- Job: shuts three contact rails into the back of a six-outlet module and holds their wires.
- Datum: centre of the module's flat back; heights run rearward from it.
- Rails: 136 long, 5.3 wide, 4 high, at mid-height and 7 above and below. The middle one is shifted 2 one way along the module, the outer two 2 the other way. They must float a few tenths to find the plug's pins.
- Module barriers between the rails: 1.15 thick, 5 high, 144 long, 3.5 above and below the middle.
- Module posts: 5.8 across, 7 high, at ±36 lengthwise and ±12.8, piloted for 2.9 × 9.5 tapping screws.
- Wires 2.5 thick leave rearward 65.5 from each rail's middle and must not tug on their solder. Each is hooked through a closed eye in the rail, then soldered.
- Room: 32 high, 17 rearward.
- Load: 60 N rearward at any outlet, the outermost 60 from the middle. Mains voltage.
- 40,000 a year.

An outermost plug pushes beyond the screws, so the nearer pair takes 60 × (60 + 36) / 72 = 80 N, or 40 N a screw. The full post height is left for thread, and a hood with a 2.5 mm top goes over each post.

The part is a moulded tray in PC V0, 6.4 high with a 2.2 floor. Its three lanes are 136.6 × 5.9 and 4.2 deep, which lets the rails float 0.3 sideways and 0.2 in depth. Grooves 1.7 wide and 5.2 deep swallow the barriers, so the surface path between poles goes round them.

At each lane's end is a keyhole, open outward. A 2.5 wire is pressed through its 2.1 neck into a seat 2.9 wide and stays there, so the seat stops a sideways pull. It is 0.4 wider than the wire and doesn't grip it: a pull along the wire reaches the rail, where the hook through the eye takes it and spares the solder. All openings run straight through or face forward, so the mould needs no slides.

CAD program (FreeCAD, mm):

```python
"""Contact carrier. A tray with a lane for each rail, open downward, grooved for the fences and notched for the wires"""

import math

import FreeCAD as App
import Part
from FreeCAD import Vector

DRAFT = 0.5
PLAY = 0.15
OUTLET_PITCH = 24
POLE_PITCH = 7
EARTH_OFFSET = 4
POLES = [(-EARTH_OFFSET / 2, -POLE_PITCH), (EARTH_OFFSET / 2, 0), (-EARTH_OFFSET / 2, POLE_PITCH)]  # neutral, earth, live: y runs downward in use
WALL = 1.5
BOSS_D = 5.8
CLEAR_D = 3.4
CARRIER_SCREWS = [(i * 1.5 * OUTLET_PITCH, y) for i in (-1, 1) for y in (-12.8, 12.8)]  # behind the second and fifth wells
POST_HEIGHT = 7
RAIL_LENGTH = 136
RAIL_SIDE = 4
EYE_X = 65.5
LANE = (RAIL_LENGTH + 0.6, 5.9, RAIL_SIDE + 0.2)  # one in line with each pole; its rail floats and centres itself on the pins
FENCE = (RAIL_LENGTH + EARTH_OFFSET + 4, 1.15, RAIL_SIDE + 1)  # between the poles: over 5 of creepage from live to earth
FENCE_GROOVE = (FENCE[0] + 0.8, 1.7, FENCE[2] + 0.2)
CARRIER_FLOOR, HOOD = 2.2, (9.5, 7.4, POST_HEIGHT + 2.5)
WIRE_SEAT, WIRE_NECK = (4.5, 2.9), 2.1  # a wire is pressed through the neck, and is then captive in its seat
CARRIER_LENGTH, CARRIER_WIDTH = FENCE_GROOVE[0] + 2 * WALL, 2 * POLE_PITCH + LANE[1] + 2 * WALL


def posts(outward):
    """The module's posts, each point shifted away from the middle of the carrier"""
    return [(x, y + outward if y > 0 else y - outward) for x, y in CARRIER_SCREWS]


def drafted_box(x, y, length, width, height):
    """A box on z = 0, centred on x and y, that narrows upward"""
    inset = height * math.tan(math.radians(DRAFT))
    box = Part.makeWedge(
        -length / 2, 0, -width / 2, -width / 2 + inset, -length / 2 + inset,
        length / 2, height, width / 2, width / 2 - inset, length / 2 - inset,
    )
    box.Placement = App.Placement(Vector(x, y, 0), App.Rotation(Vector(1, 0, 0), 90))
    return box


def drafted_outline(corners, bottom, top):
    """A solid that narrows upward. Each corner has a centre x and y, a radius at z = 0, and the angles
    of its outward normal at start and end, counterclockwise round the outline; an inner corner turns back"""

    def point(corner, angle, z):
        x, y, radius = corner[:3]
        r = radius - z * math.tan(math.radians(DRAFT))
        return Vector(x + r * math.cos(math.radians(angle)), y + r * math.sin(math.radians(angle)), z)

    faces, bottom_edges, top_edges = [], [], []
    for corner, following in zip(corners, corners[1:] + corners[:1]):
        x, y, _, start, end = corner
        low, high = min(start, end), max(start, end)
        side = Part.makeLine(point(corner, low, bottom), point(corner, low, top))
        faces.append(side.revolve(Vector(x, y, 0), Vector(0, 0, 1), high - low))
        for z, edges in ((bottom, bottom_edges), (top, top_edges)):
            arc = Part.Arc(point(corner, start, z), point(corner, (start + end) / 2, z), point(corner, end, z))
            edges.append(arc.toShape())

        # the flat side up to the next corner, if there is one
        a, b = point(corner, end, bottom), point(following, following[3], bottom)
        c, d = point(following, following[3], top), point(corner, end, top)
        if a.distanceToPoint(b) > 1e-6:
            faces.append(Part.Face(Part.makePolygon([a, b, c, d, a])))
            bottom_edges.append(Part.makeLine(a, b))
            top_edges.append(Part.makeLine(d, c))

    faces += [Part.Face(Part.Wire(bottom_edges)), Part.Face(Part.Wire(top_edges))]
    return Part.Solid(Part.Shell(faces))


def rounded_box(x, y, length, width, height, radius):
    """A drafted box with rounded upright edges"""
    dx, dy = length / 2 - radius, width / 2 - radius
    corners = [
        (x + dx, y + dy, radius, 0, 90),
        (x - dx, y + dy, radius, 90, 180),
        (x - dx, y - dy, radius, 180, 270),
        (x + dx, y - dy, radius, 270, 360),
    ]
    return drafted_outline(corners, 0, height)


# the seat and its neck in one outline, at both ends of a pole
seat_r = WIRE_SEAT[1] / 2
seat_x = (WIRE_SEAT[0] - WIRE_SEAT[1]) / 2
neck_y = WIRE_NECK / 2
neck_x = EYE_X + seat_x + math.sqrt(seat_r**2 - neck_y**2)
neck_angle = math.degrees(math.asin(neck_y / seat_r))
neck_end = (EYE_X + OUTLET_PITCH, 0, neck_y, 270, 450)
seat = drafted_outline(
    [
        neck_end,
        (neck_x, neck_y, 0, 90, neck_angle),
        (EYE_X + seat_x, 0, seat_r, neck_angle, 90),
        (EYE_X - seat_x, 0, seat_r, 90, 270),
        (EYE_X + seat_x, 0, seat_r, 270, 360 - neck_angle),
        (neck_x, -neck_y, 0, 360 - neck_angle, 270),
    ],
    LANE[2],
    LANE[2] + CARRIER_FLOOR,
)
# below the floor the seat is within the lane, and only the neck meets the end wall
neck = drafted_outline([neck_end, (EYE_X, 0, neck_y, 90, 270)], 0, LANE[2])
wires = [seat, neck]
wires += [shape.mirror(Vector(0, 0, 0), Vector(1, 0, 0)) for shape in wires]

carrier = rounded_box(0, 0, CARRIER_LENGTH, CARRIER_WIDTH, LANE[2] + CARRIER_FLOOR, 1)
# a hood over each of the module's posts
hoods = [rounded_box(x, y, *HOOD, 0.5) for x, y in posts(BOSS_D / 2 - HOOD[1] / 2)]
carrier = carrier.multiFuse(hoods).removeSplitter()

cuts = [
    drafted_box(x, y, BOSS_D + 2 * PLAY, HOOD[1], POST_HEIGHT)
    for x, y in posts(HOOD[1] / 2 - BOSS_D / 2 - PLAY)
]
cuts += [Part.makeCylinder(CLEAR_D / 2, HOOD[2], Vector(x, y, 0)) for x, y in CARRIER_SCREWS]
cuts += [drafted_box(x, y, *LANE) for x, y in POLES]
cuts += [drafted_box(0, y, *FENCE_GROOVE) for y in (-POLE_PITCH / 2, POLE_PITCH / 2)]
for cut in cuts:
    carrier = carrier.cut(cut)
for x, y in POLES:
    for wire in wires:
        carrier = carrier.cut(wire.translated(Vector(x, y, 0)))

result = carrier.removeSplitter()
Part.show(result)
```
